- Keeps a linear guide's carriage from running off its rail in a bag gripper; one at each end of four rails.
- 960 a year.
- The rail, size 20, is 17.5 mm high and 160 long. It lies on an aluminium profile 30 mm wide with an 8 mm slot along its middle.
- The carriage is 44 mm wide. Its end caps reach from 4.6 to 28 mm above the profile.
- A plate passes over at 30 mm above the profile.
- At one end the profile stops 20 mm beyond the rail.
- Normal travel ends at least 1.25 mm short of the stop. If the drive overruns, it pushes with up to 1,000 N, shared by two carriages.

The stop must rise past the rail to catch the carriage, yet stay under the moving plate. At 26 mm high it stands 8.5 mm above the rail's top and leaves 4 mm below the plate. It is 30 mm wide, like the profile, and 18 mm long, so it fits on the last 20 mm.

One M6 screw into a nut in the slot holds it. Its head is sunk 7 mm, so nothing stands up under the plate. Each stop takes about 500 N. A screw tightened to 6 kN holds roughly 1.2 kN by friction at a coefficient of 0.2, so the stop doesn't slide. It can be moved along the slot to meet the rail's end exactly.

It touches the carriage's end cap, not its steel body, which suits an overrun now and then but not daily use.

Aluminium flat bar is sawn to length, drilled and counterbored, the same piece for all eight places.

The model, in CadQuery:

```python
"""Rail stop."""

import cadquery as cq

CLEAR = {3: 3.4, 4: 4.5, 5: 5.5, 6: 6.6, 8: 9, 10: 11, 12: 13.5, 16: 17.5}
SINK = {6: (11, 7), 8: (15, 9), 10: (18, 11), 12: (20, 13), 16: (26, 17)}  # counterbores for ISO 4762
RAIL_STOP = (18, 30, 26)  # at both ends of each rail


def make_rail_stop():
    return (
        cq.Workplane("XY")
        .box(*RAIL_STOP, centered=(True, True, False))
        .faces(">Z")
        .workplane()
        .cboreHole(CLEAR[6], *SINK[6])
    )


result = make_rail_stop()
```
